Carries all optics of a tilting camera head. Datum: middle of the tilt axis; x to the right seen from the front, f forward, z up.

- Pivots: flanges on faces at x = ±26, 10 mm pilots 3 deep, M2.5 screws at z = ±11.2.
- Thermal camera: flange at f = 10, centred at z = 6.5; M2 screws on a 29 mm square. Its 21 mm square body reaches 15 back.
- Three barrels at z = -40: 18 mm at x = -21.5, 12 mm at 4.5 and 24. Shoulders rest at f = -1, and the barrels are bonded in.
- Circuit board, 52 x 42 mm, at f = -10, centred at z = 5; M2 screws 44 x 34 mm apart. A tab 46 mm wide reaches 10 mm further down, to z = -26.
- Two shells clamp at f = ±10 by M2.5 screws at (0, 39) and (±28, -24). Inside width: 72 mm.
- All optics must stay parallel.
- Loads: 20 N, 0.1 N m. 30 a year.

Four optics stay parallel most simply when one solid piece seats them all. I mill it from 6061-T6, from front and back, and ream both pivot seats in one pass so that they share an axis.

The block is 52 mm wide, to suit the pivots, and 20 mm deep over its bosses. A rear pocket of 37 x 43 mm takes out the middle and leaves a 3 mm front wall for the thermal camera, with a 22 mm window for its body. The side walls stay 7.5 mm thick, for pilots and screws.

Below, the block is cut back from the front to f = -1, where the three barrels rest. Their shoulders, bonded down on this one milled face, keep them straight. The bores only centre them: 0.1 mm of play over 7.5 mm of metal would let a barrel lean by 0.8°.

The back is relieved by 1.5 mm, except for small bosses under the board's and shells' screws. The board's soldered side therefore clears the metal.

The model, in FreeCAD:

```python
"""Optical bench. Built lying down with the brief's f up, then stood up so that f is the model's -y."""

import FreeCAD as App
import Part
from FreeCAD import Vector

CLEAR = {2: 2.4, 2.5: 2.9, 3: 3.4, 4: 4.5}  # clearance hole for each screw
PITCH = {2: 0.4, 2.5: 0.45, 3: 0.5, 4: 0.7, 5: 0.8}


def grid(dx, dy, x=0, y=0):
    return [(x + i * dx / 2, y + j * dy / 2) for i in (-1, 1) for j in (-1, 1)]


HOLE_INSET = 4  # of the boards' screws
BENCH_X, BENCH_T, BENCH_WALL, BENCH_PILOT_D = 26, 20, 3, 10
TRUNNION_SCREWS = [(0, -11.2), (0, 11.2)]
HEAD_SCREWS = [(0, 39), (-28, -24), (28, -24)]
HEAD_BOARD = (52, 42)
HEAD_BOARD_Z = 5
LENS_Z = 6.5
EYE_Z = -40
EYES = {"Zoom": (-21.5, 27, 18), "Wide": (4.5, 17, 12), "Laser": (24, 20, 12)}  # x, bezel, barrel
THERMAL_SCREWS, THERMAL_CORE = grid(29, 29, y=LENS_Z), 21


def block(width, height, x, y, z0, z1, radius=0):
    """A block centred on x, y, from z0 to z1, with its upright edges rounded."""
    box = Part.makeBox(width, height, z1 - z0, Vector(x - width / 2, y - height / 2, z0))
    if radius:
        upright = [e for e in box.Edges if e.BoundBox.ZLength > (z1 - z0) / 2]
        box = box.makeFillet(radius, upright)
    return box


def holes(spots, d, z0, z1):
    """Cylinders from z0 up to z1."""
    return [Part.makeCylinder(d / 2, z1 - z0, Vector(x, y, z0)) for x, y in spots]


def cross_holes(spots, d):
    """Holes across the bench, along x; spots are (f, height)."""
    return [Part.makeCylinder(d / 2, 2 * BENCH_X, Vector(-BENCH_X, y, f), Vector(1, 0, 0)) for f, y in spots]


def tap_depth(d, thread):
    """How deep a blind hole is drilled for this length of thread."""
    return thread + 3 * PITCH[d]


def blind(spots, d, z0, thread):
    """Blind tapped holes going up from z0."""
    core, depth = d - PITCH[d], tap_depth(d, thread)
    hole = Part.makeCylinder(d / 2, thread).multiFuse([
        Part.makeCylinder(core / 2, depth - thread, Vector(0, 0, thread)),
        Part.makeCone(core / 2, 0, 0.3 * core, Vector(0, 0, depth)),
    ])
    return [hole.translated(Vector(x, y, z0)) for x, y in spots]


def corner_holes(size, at=(0, 0)):
    return grid(size[0] - 2 * HOLE_INSET, size[1] - 2 * HOLE_INSET, *at)


HEAD_BOARD_SCREWS = corner_holes(HEAD_BOARD, (0, HEAD_BOARD_Z))
BENCH_POCKET = (37, 43)
BENCH_RELIEF, BOARD_BOSS_D, SHELL_PAD_D = 1.5, 5, 7  # the head board stands on four bosses, clear of the metal
EYE_SEAT, BENCH_STEP = -1, (46, -18, -27)  # the lower lobe is thinned from the front: width and top of the recess, top of the step

t = BENCH_T / 2

# The outline is drawn oversize by the cutter's radius and offset back in,
# which rounds its inside corners to suit the cutter.
blend = 2.6
pieces = [
    block(2 * BENCH_X + 2 * blend, 58 + 2 * blend, 0, 1, -1, 0, 3 + blend),
    block(9 + 2 * blend, 12, 0, HEAD_SCREWS[0][1] - 6, -1, 0),
    block(2 * HEAD_SCREWS[2][0], 8 + 2 * blend, 0, HEAD_SCREWS[1][1], -1, 0),
    block(45 + 2 * blend, 16 + 2 * blend, 1.5, -33, -1, 0),
]
pieces += holes(HEAD_SCREWS[:1], 9 + 2 * blend, -1, 0)
pieces += holes(HEAD_SCREWS[1:], 8 + 2 * blend, -1, 0)
for x, _, barrel in EYES.values():
    pieces += holes([(x, EYE_Z)], barrel + 4.4 + 2 * blend, -1, 0)
oversize = pieces[0].multiFuse(pieces[1:]).removeSplitter()
top = [f for f in oversize.Faces if abs(f.CenterOfMass.z) < 1e-6][0]
outline = Part.Face(top.OuterWire).makeOffset2D(-blend)

bench = outline.translated(Vector(0, 0, BENCH_RELIEF - t)).extrude(Vector(0, 0, BENCH_T - BENCH_RELIEF))
bench = bench.multiFuse(holes(HEAD_BOARD_SCREWS, BOARD_BOSS_D, -t, 0) + holes(HEAD_SCREWS, SHELL_PAD_D, -t, 0))
bench = bench.removeSplitter()

# Pocket for the head board, and the thermal camera's window
bench = bench.cut(block(*BENCH_POCKET, 0, HEAD_BOARD_Z, -t, t - BENCH_WALL, 4.2))
bench = bench.cut(block(THERMAL_CORE + 1, THERMAL_CORE + 1, 0, LENS_Z, 0, t, 3.2))

# Recess and step in front of the eyes
bench = bench.cut(block(BENCH_STEP[0], 30, 0, BENCH_STEP[1] - 15, EYE_SEAT, EYE_SEAT + BENCH_T, 5.2))
bench = bench.cut(block(4 * BENCH_X, 30, 0, BENCH_STEP[2] - 15, EYE_SEAT, EYE_SEAT + BENCH_T))
bench = bench.removeSplitter()

for x, _, barrel in EYES.values():
    d, sink = barrel + 0.1, barrel + 0.7
    depth = (sink - d) / 2
    bench = bench.cut(holes([(x, EYE_Z)], d, -t, EYE_SEAT)[0])
    bench = bench.cut(Part.makeCone(d / 2, sink / 2, depth, Vector(x, EYE_Z, EYE_SEAT - depth)))

bench = bench.cut(holes(THERMAL_SCREWS, CLEAR[2], 0, t))
bench = bench.cut(holes(HEAD_SCREWS, CLEAR[2.5], -t, t))
bench = bench.cut(blind(HEAD_BOARD_SCREWS, 2, -t, 5))
bench = bench.cut(cross_holes([(0, 0)], BENCH_PILOT_D))
bench = bench.cut(cross_holes(TRUNNION_SCREWS, 2.5))

result = bench.removeSplitter().rotated(Vector(0, 0, 0), Vector(1, 0, 0), 90)
Part.show(result)
```
